A sand-filled high voltage fuse is filled through a 9 mm hole in the floor of a shallow dish at its end. This part covers the hole and keeps the arc's heat off the copper contact that closes the dish. From the dish's floor, two metal tabs rise 0.3 mm and reach 14.5 mm across, the contact's flat floor lies at 0.7 mm, and the sloping wall leaves 15.9 mm of width at the level of the tabs' top. The contact is pressed on with force, none of which may pass through this part. The yearly need is 60,000.

Mica insulates and withstands a hot arc, and it comes as thin flat sheet, so a plain circle cut on a steel-rule die is all that is needed.

The disc is 15.5 mm across. That leaves 0.2 mm a side at the level where it lies, so the sloping wall centres it over the hole and no other locating feature is wanted. It also covers the tabs to their tips.

At 0.3 mm thick it lies on the tabs and ends 0.6 mm above the dish's floor. The remaining 0.1 mm keeps the contact's floor off it during pressing, so the brittle sheet is shut in but not squeezed.

The part in FreeCAD (millimetres):

```python
"""End disc."""

import FreeCAD as App
import Part
from FreeCAD import Vector

DISH_D = 15.5
DISC_D, DISC_T = DISH_D, 0.3

disc = Part.makeCylinder(DISC_D / 2, DISC_T)

result = disc
Part.show(result)
```
